- Base of a CNC tilting rotary table, 300 a year. It stands on a machining centre's T-slot table, in flood coolant and chips.
- Datum: machine table surface, under the crossing of the tilt axis (x) and the turning axis.
- Machine slots: 18 mm wide, pitch 100 or 125 mm, running along x or y. 18 mm keys, held under the base by M6 screws, sit in the middle slot. M16 bolts hold; where none line up, clamps grip the long edges, except behind the housing, where a motor stands.
- Gearbox housing: sole 29 mm up, x −262 to −136, y −115 to 124; fixing points x −246 and −151, y −72 and 70; 8 mm dowels at x −246, y −35 and x −151, y 35.
- Far support's foot, on a loose spacer 29 mm up: x 154 to 209, y ±150; fixing points x 168.5 and 194.5, y ±139.
- Between them a cradle sweeps 150.5 mm radius about an axis 190 mm up.
- Load: 7,000 N on the faceplate, along its turning axis. With the faceplate level that is 7,000 N down, 3.9 kN through the housing and 3.1 kN through the foot; tilted 44°, 4.9 kN of it pushes along y, 190 mm up: 920 N m about x.

Housing and foot both sit 29 mm up, so the base is one flat plate, 471 × 300 × 29 mm. It is C45, stress-relieved, milled, and ground on both faces to keep the seats parallel to the machine table. The cradle passes 190 − 150.5 − 29 = 10.5 mm above it.

Two key grooves, 18 mm wide and 5 mm deep, cross underneath, so it can be aligned along or across the slots. Eight 17.5 mm holes take the M16 bolts: rows at y ±100 and ±125 suit slots along x, and the four at x ±100 suit 100 mm slots across. No holes line up with 125 mm slots across. For these, clamping ledges 25 mm wide run from x −137 to 153, past the slots at ±125; three of the four places there are free.

The housing is screwed on from below. The 12 mm high M12 heads lie in 13 mm counterbores, clear of the machine table, and two 8 mm dowels fix its position. The foot gets four M10 threads.

The part in FreeCAD (millimetres):

```python
"""Base."""

import FreeCAD as App
import Part
from FreeCAD import Vector

UP = Vector(0, 0, 1)
DOWN = Vector(0, 0, -1)
BACK = Vector(0, 1, 0)

DOWEL_SLIP = 8.03
RUN_OUT = 2  # pitches of drilled hole under a thread


def holes(at, way, d, depth, pitch=0, seat=None, through=False):
    """Tools for a pattern of holes; a seat is its diameter and depth."""
    runs = [seat] if seat else []
    runs.append((d, depth))
    if pitch and not through:
        runs.append((d - pitch, depth + RUN_OUT * pitch))
    z, points = 0, [Vector(0, 0, 0)]
    for diameter, end in runs:
        points += [Vector(0, diameter / 2, z), Vector(0, diameter / 2, end)]
        z = end
    points += [Vector(0, 0, z), points[0]]
    tool = Part.Face(Part.makePolygon(points)).revolve(Vector(0, 0, 0), UP, 360)
    turn = App.Rotation(UP, way)
    return [tool.transformed(App.Placement(Vector(*p), turn).toMatrix()) for p in at]


def rounded_box(length, width, height, corner, radius):
    """A box with its upright edges rounded."""
    box = Part.makeBox(length, width, height, corner)
    upright = [e for e in box.Edges if e.BoundBox.ZLength > height / 2]
    return box.makeFillet(radius, upright)


BASE_LEFT, BASE_RIGHT, BASE_HALF, BASE_T = -262, 209, 150, 29
BASE_R = 1
LEDGE_LEFT, LEDGE_RIGHT, LEDGE_Y, LEDGE_Z, LEDGE_R = -137, 153, 125, 24, 11
GUIDE_WIDTH, GUIDE_DEPTH = 18, 5  # for tenons to DIN 6322 in the machine's T-slot 18
HOLD_DOWN = holes([(x, s * y, BASE_T) for x, y in ((-120, 100), (129, 100), (-100, 125), (100, 125)) for s in (-1, 1)],
                  DOWN, 17.5, BASE_T, seat=(26, 13), through=True)  # M16, for slots pitched 100 or 125 to ISO 299
EDGE_THREADS = holes([(82, -BASE_HALF, 12), (122, -BASE_HALF, 12)], BACK, 10, 12, 1.5)
GUIDE_THREADS = holes([(x, y, GUIDE_DEPTH) for x, y in ((-200, 0), (150, 0), (0, -105), (0, 105))], UP, 6, 10, 1)
SOLE_HOLES = holes([(x, y, 0) for x in (-246, -151) for y in (-72, 70)], UP, 13.5, BASE_T, seat=(20, 13), through=True)
SOLE_PINS = holes([(-246, -35, 0), (-151, 35, 0)], UP, DOWEL_SLIP, BASE_T, through=True)
FOOT_X = (168.5, 194.5)
FOOT_Y = 139
FOOT_THREADS = holes([(x, y, BASE_T) for x in FOOT_X for y in (-FOOT_Y, FOOT_Y)], DOWN, 10, BASE_T, 1.5, through=True)

base = rounded_box(BASE_RIGHT - BASE_LEFT, 2 * BASE_HALF, BASE_T, Vector(BASE_LEFT, -BASE_HALF, 0), BASE_R)

# ledges for clamps
ledge_width = 2 * (BASE_HALF - LEDGE_Y)
for y in (-BASE_HALF, BASE_HALF):
    corner = Vector(LEDGE_LEFT, y - ledge_width / 2, LEDGE_Z)
    base = base.cut(rounded_box(LEDGE_RIGHT - LEDGE_LEFT, ledge_width, BASE_T, corner, LEDGE_R))

# key grooves under both axes
groove_x = Part.makeBox(-2 * BASE_LEFT, GUIDE_WIDTH, GUIDE_DEPTH, Vector(BASE_LEFT, -GUIDE_WIDTH / 2, 0))
groove_y = Part.makeBox(GUIDE_WIDTH, 2 * BASE_HALF, GUIDE_DEPTH, Vector(-GUIDE_WIDTH / 2, -BASE_HALF, 0))
base = base.cut(groove_x.fuse(groove_y).removeSplitter()).removeSplitter()

base = base.cut(HOLD_DOWN + EDGE_THREADS + GUIDE_THREADS + SOLE_HOLES + SOLE_PINS + FOOT_THREADS)

result = base
Part.show(result)
```
